- A roller table's rear deck channel overhangs the stand's rear legs. At each rear leg, a small bracket must hold up the overhang.
- Datum: the upper rear edge of the leg, a 40 mm square tube.
- The channel's flat floor lies on the leg's top and runs back to an upright web, whose outer face is 45 mm behind the datum. The bend between them has an outer radius of 4 mm. The rollers' rear ends hang on the web.
- Behind one leg, a drive cover fills the space under the floor from 6 mm behind the datum. Sideways it reaches to 2 mm inside the leg's outer face. Outside that face the space is free.
- Load: a 30 kg carton, 300 N. Allow all of it on one bracket's rear end.
- Damp wiping every day; hands reach here while cleaning.
- 400 a year, the same part left and right.

The bracket is a short cantilever that props a flat floor, so a flat plate on edge is enough. I laser cut it from 3 mm 304 stainless, deburr it and weld it to the leg's outer side. There it passes the drive cover with 2 mm to spare; on the inner side it would stand in the space that the cover takes.

- **Top edge:** straight and level with the leg's top, so the floor rests on both.
- **Reach 40 mm:** it ends 5 mm short of the web's outer face, just before the bend begins to lift off at 4.
- **Lap 30 mm:** this much lies on the leg's 40 mm side for welding.
- **Taper:** the plate is 25 mm deep at the leg and 10 at the tip, roughly as the bending moment falls. The highest stress is where it is 20 deep, 26.7 mm from the tip: 300 N x 26.7 mm / (3 x 20² / 6 mm³) = 40 N/mm².
- **Corners:** rounded 2 mm, for the hands that clean here.

The part in CadQuery (millimetres):

```python
"""Deck gusset."""

import cadquery as cq

GUSSET_L, GUSSET_H, GUSSET_TIP, GUSSET_T, GUSSET_LAP = 40, 25, 10, 3, 30  # they carry the rear channel behind the legs


def make_deck_gusset():
    """About x = 0, from the upper rear corner of the leg on whose side it is welded."""
    return (
        cq.Workplane("YZ")
        .polyline([(-GUSSET_LAP, 0), (-GUSSET_LAP, -GUSSET_H), (0, -GUSSET_H), (GUSSET_L, -GUSSET_TIP), (GUSSET_L, 0)])
        .close()
        .extrude(GUSSET_T / 2, both=True)
        .edges("|X")
        .fillet(2)
    )


result = make_deck_gusset()
```
